- Yearly need: 4,000.
- Soft contact face on the finger of a small gripper that takes warm plastic caps from a mould. It must not mark them.
- Carrier: a metal plate 8 wide and 4 thick. Two 3 mm holes lie 5.1 and 15.1 above its lower end, counterbored from behind to 5.5 mm, 2.5 deep.
- Parts: 27 to 30 mm across, up to 100 °C, often held by a thin rim about 5 mm above the plate's lower end.
- With the finger open, a 30 mm part stands 7 mm from the plate; at least 2 mm of that must stay free.
- Force: 12 to 28 N. The plate leans by 5 to 13° while gripping.
- Must be changed by hand, without glue or screws.

Hot parts and a leaning plate call for a soft, heat-resistant face, so the pad is silicone of 40 Shore A, compression moulded. The mould parts at the pad's back, which keeps flash off the grip face.

At 4.5 mm thick, the pad leaves 2.5 mm free beside a 30 mm part. Its face is 17 x 8, with edges rounded to 0.5. A hollow 0.8 deep, between 1.2 and 8.4 mm above the lower edge, cradles the rim.

Two stems replace glue and screws. Each is pulled through its hole until a 4 mm bulb snaps behind the 3 mm bore. The neck is 1.3 long in a 1.5 mm wall, so it stays stretched and holds the pad tight. The bulb ends 3.7 mm from the pad's back, inside the plate. The stem runs on to 10.5 mm to give the fingers something to pull.

The part in CadQuery (millimetres):

```python
"""Pad."""

import cadquery as cq

BLOCK_T = 4
STEM_HEIGHTS = (5.1, 15.1)  # above the fingertip
COUNTERBORE_DEPTH = 2.5
PAD_H = 17
PAD_W = 8
PAD_T = 4.5
PAD_EDGE_R = 0.5
WAVE_Z0, WAVE_Z1, WAVE_DEPTH = 1.2, 8.4, 0.8  # hollow that cradles the rim of a cap or a boss
WAVE_BLEND_R = 3
STEM_NECK_D = 2.9
STEM_PULL = 0.2  # the neck is shorter than its hole, and draws the pad tight
BULB_D = 4
BULB_LAND = 0.5
BULB_L = 2.4
STEM_D, STEM_TIP_D = 2.5, 2
STEM_L = 10.5

neck_l = BLOCK_T - COUNTERBORE_DEPTH - STEM_PULL
pad = (
    cq.Workplane("XZ")
    .polyline([(-PAD_T, WAVE_Z0), (-PAD_T, 0), (0, 0), (0, PAD_H), (-PAD_T, PAD_H), (-PAD_T, WAVE_Z1)])
    .threePointArc((WAVE_DEPTH - PAD_T, (WAVE_Z0 + WAVE_Z1) / 2), (-PAD_T, WAVE_Z0))
    .close()
    .extrude(PAD_W / 2, both=True)
)
pad = pad.edges("|Y and <X").edges("not (<Z or >Z)").fillet(WAVE_BLEND_R)
# all round the flanks and the front, but not at the back
pad = pad.edges("(<Z or >Z or (not |Y)) and (not >X)").fillet(PAD_EDGE_R)

# pull-through stems, whose bulbs snap into the finger's counterbores
stem = (
    cq.Workplane("XY")
    .polyline([(0, 0), (0, STEM_NECK_D / 2), (neck_l, STEM_NECK_D / 2), (neck_l, BULB_D / 2), (neck_l + BULB_LAND, BULB_D / 2),
               (neck_l + BULB_L, STEM_D / 2), (STEM_L, STEM_TIP_D / 2), (STEM_L, 0)])
    .close()
    .revolve(360, (0, 0, 0), (1, 0, 0))
    .faces(">X").edges().fillet(PAD_EDGE_R)
)
for height in STEM_HEIGHTS:
    pad = pad.union(stem.translate((0, 0, height)))

result = pad
```
